Design the plate on which a quadcopter's battery rides. It sits on four M3 standoffs on 65 mm across by 58 mm fore and aft; take their centre as origin.

The pack is 107 x 36 x 30 mm and 225 g, lies crosswise on 1 mm pads, and is changed between lessons. A strap 17 mm wide and 1.2 mm thick holds it. Allow for 6 g landings. The pack's two leads, 4 mm thick and 7 mm apart, go down past the plate at the rear, about 38 mm from the centre. Warm circuit boards with bare joints lie just below.

Propellers of 62 mm radius turn about x = ±83.5, y = ±83.5, 8 mm beneath the plate; don't cover their discs. Pupils like to add small modules of their own, usually with M2.5 screws. We build 1,500 aircraft a year.

Between a soft battery and bare joints I want an insulator, so the deck is routed from 2 mm phenolic laminate.

It measures 73 x 77 mm with 4 mm corners. Those corners stay 4.7 mm outside the propellers' discs in plan, so the deck takes none of their air. A tapered notch at the rear, 11.5 mm deep, passes the battery leads. The front has the same notch, which lets the deck go on either way round.

Two slots, 2.5 mm wide, lie just outside the pack's long sides, so the strap pulls straight down. Three slots of 26 x 6 mm between them let out little warm air while a pack is on: the strap runs under the plate and shuts the middle one and a quarter of each outer one, and the pack lies 1 mm above the rest. The boards must shed their heat through the open sides between the standoffs. Twelve 2.7 mm holes take pupils' modules, and four 4 mm holes take cable ties.

At 6 g the pack presses with 13 N. Put all of it at mid-span, where only 23 mm of width is left between the cuts, and the stress is 13 x 65 / 4 / (23 x 2² / 6) = 14 MPa, far below the laminate's strength.

The model, in CadQuery:

```python
"""Top deck."""

import cadquery as cq

PLATE_T = 2
M3_HOLE = 3.2
M25_HOLE = 2.7
TOP_POST_X, TOP_POST_Y = 32.5, 29
TOP_W, TOP_L, TOP_R = 73, 77, 4
NOTCH_MOUTH, NOTCH_FLOOR, NOTCH_Y = 17, 10, 27
TOP_HOLE_Y, TIE_HOLE_X, TIE_HOLE_Y, TIE_HOLE_D = 35, 18, 30, 4
BATTERY_W = 36
STRAP_W = 17
STRAP_T = 1.2
PI_HOLES_X = 49
PI_HOLES_Y = 58
CORNERS = ((1, 1), (-1, 1), (-1, -1), (1, -1))


def four(x, y):
    return [(i * x, j * y) for i, j in CORNERS]


TOP_POSTS = four(TOP_POST_X, TOP_POST_Y)
PI_POSTS = four(PI_HOLES_X / 2, PI_HOLES_Y / 2)

front = [(TOP_W / 2, TOP_L / 2), (NOTCH_MOUTH, TOP_L / 2), (NOTCH_FLOOR, NOTCH_Y)]
front += [(-x, y) for x, y in reversed(front)]
outline = front + [(-x, -y) for x, y in front]

deck = (
    cq.Workplane("XY")
    .polyline(outline)
    .close()
    .extrude(PLATE_T)
    .edges("|Z")
    .edges("not(<X or >X)")
    .fillet(4)
    .edges("|Z")
    .edges("<X or >X")
    .fillet(TOP_R)
)

deck = (
    deck.faces(">Z")
    .workplane(origin=(0, 0, PLATE_T))
    .rarray(1, BATTERY_W + STRAP_T + 1, 1, 2)
    .slot2D(STRAP_W + STRAP_T + 1.3, STRAP_T + 1.3)  # for the strap
    .cutThruAll()
    .rarray(10, 1, 3, 1)
    .slot2D(26, 6, 90)  # air for the boards
    .cutThruAll()
    .pushPoints(TOP_POSTS)
    .hole(M3_HOLE)
    .pushPoints(PI_POSTS + four(PI_HOLES_X / 2, TOP_HOLE_Y) + four(TOP_POST_X, TOP_HOLE_Y))
    .hole(M25_HOLE)  # for the pupils' own modules
    .pushPoints(four(TIE_HOLE_X, TIE_HOLE_Y))
    .hole(TIE_HOLE_D)
)

result = deck
```
